- Insulates a push-on receptacle at the end of a transformer lead, at up to 480 V.
- Datum: front edge of the receptacle, on its underside; y runs back along the lead.
- Receptacle: 7.6 mm wide and 3.5 mm high from y 0 to 7.8; then a wire barrel, 3.0 mm wide and 2.6 mm high, from y 9 to 13.5.
- It is pushed in from the front. Sleeve and barrel are then squeezed together on the wire in one stroke.
- Lead: at most 3 mm over its insulation, with strands about 1.2 mm across, threaded in from the rear.
- The mating tab enters from the front and must not be obstructed.
- UL 94 V-0 is wanted.
- Indoors, in a control box; pushed on and pulled off by hand.
- 200,000 a year, four per transformer.

The tail is crimped together with the metal inside it, so the plastic must deform without cracking. Unfilled PA6 does that, but as a plain grade it misses V-0 and typically reaches only V-2. The sleeve is therefore moulded from an unfilled, flame-retardant PA6 rated V-0 at 0.6 mm or less, the thinnest wall, beside the flutes. Such grades stretch less, so trial crimps must show that the tail doesn't crack.

The front is a box of 10 x 5.6 mm with 0.85 mm walls. It clears the receptacle by about 0.3 mm at each side and reaches 0.6 mm past its front edge, so no metal stands proud.

Behind it the throat matches the barrel at 3.0 x 2.6 mm. The barrel sits snugly there, and the crimp closes both at once. The round tail is 5 mm across, which leaves about 1 mm of wall beside the barrel.

From the rear, a bore of about 3.2 mm takes the lead's insulation. It then narrows to 1.7 mm over 1.5 mm and guides the strands into the barrel.

The mould parts at the shoulder, with core pins from both ends. The upper edges are bevelled, and a shallow flute runs along each side.

CAD program (FreeCAD, mm):

```python
"""Sleeve, of unfilled flame-retardant PA6, UL 94 V-0 at 0.6 mm or less."""

import FreeCAD as App
import Part
from FreeCAD import Vector
from math import radians, sqrt, tan

DRAFT = 0.5
SLOPE = tan(radians(DRAFT))
ROLL_L = 7.8
BARREL_TO = 13.5
THROAT_W, THROAT_H, THROAT_R = 3, 2.6, (0.75, 1.45)
SLEEVE_W, SLEEVE_H, SLEEVE_WALL, SLEEVE_BEVEL, SLEEVE_Z = 10, 5.6, 0.85, 1.6, 1.7
SLEEVE_MOUTH, SLEEVE_END, SLEEVE_CONE, SLEEVE_TAPER, TAIL_D = -0.6, 20, 1.5, 25, 5
FLUTE_R, FLUTE_DEEP, FLUTE_Z = 0.7, 0.25, 0.2
FUNNEL_D, FUNNEL_NECK, FUNNEL_L = 3.2, 1.7, 1.5


def sleeve_section(inset, y, shrink=0):
    """Bevelled outline at y, with every side moved in by shrink."""
    x = SLEEVE_W / 2 - inset - shrink
    h = SLEEVE_H / 2 - inset - shrink
    bevel = SLEEVE_BEVEL - 2 * inset * tan(radians(22.5)) - (2 - sqrt(2)) * shrink
    low, high = SLEEVE_Z - h, SLEEVE_Z + h
    points = [(-x, low), (x, low), (x, high - bevel), (x - bevel, high),
              (-x + bevel, high), (-x, high - bevel), (-x, low)]
    return Part.makePolygon([Vector(px, y, pz) for px, pz in points])


def tapered_sleeve(inset, y_from, y_to, taper):
    shrink = abs(y_to - y_from) * tan(radians(taper))
    return Part.makeLoft([sleeve_section(inset, y_from), sleeve_section(inset, y_to, shrink)], True, True)


along = Vector(0, 1, 0)
body = tapered_sleeve(0, ROLL_L, SLEEVE_MOUTH, DRAFT)
shoulder = tapered_sleeve(0, ROLL_L, ROLL_L + SLEEVE_CONE, SLEEVE_TAPER)
tail_l = SLEEVE_END - ROLL_L
tail = Part.makeCone(TAIL_D / 2, TAIL_D / 2 - SLOPE * tail_l, tail_l, Vector(0, ROLL_L, THROAT_H / 2), along)
sleeve = body.fuse(shoulder).fuse(tail).removeSplitter()

# a flute along each side
flute_l = ROLL_L - SLEEVE_MOUTH
for side in (-1, 1):
    x = side * (SLEEVE_W / 2 + FLUTE_R - FLUTE_DEEP)
    flute = Part.makeCone(FLUTE_R, FLUTE_R - SLOPE * flute_l, flute_l, Vector(x, SLEEVE_MOUTH, FLUTE_Z), along)
    sleeve = sleeve.cut(flute)

# room for the rolls, throat round the barrel, funnel that leads the strands into it
sleeve = sleeve.cut(tapered_sleeve(SLEEVE_WALL, SLEEVE_MOUTH, ROLL_L, DRAFT))

throat = Part.makeBox(THROAT_W, BARREL_TO, THROAT_H, Vector(-THROAT_W / 2, 0, 0))
for z, radius in zip((0, THROAT_H), THROAT_R):
    edges = [e for e in throat.Edges
             if abs(e.CenterOfMass.z - z) < 1e-4 and abs(e.BoundBox.YLength - BARREL_TO) < 1e-3]
    throat = throat.makeFillet(radius, edges)
sleeve = sleeve.cut(throat)

profile = [(0, BARREL_TO), (FUNNEL_NECK / 2, BARREL_TO),
           (FUNNEL_D / 2 - SLOPE * (SLEEVE_END - BARREL_TO), BARREL_TO + FUNNEL_L),
           (FUNNEL_D / 2, SLEEVE_END), (0, SLEEVE_END), (0, BARREL_TO)]
funnel = Part.Face(Part.makePolygon([Vector(x, y, THROAT_H / 2) for x, y in profile]))
funnel = funnel.revolve(Vector(0, 0, THROAT_H / 2), along, 360)
sleeve = sleeve.cut(funnel)

result = sleeve.removeSplitter()
Part.show(result)
```
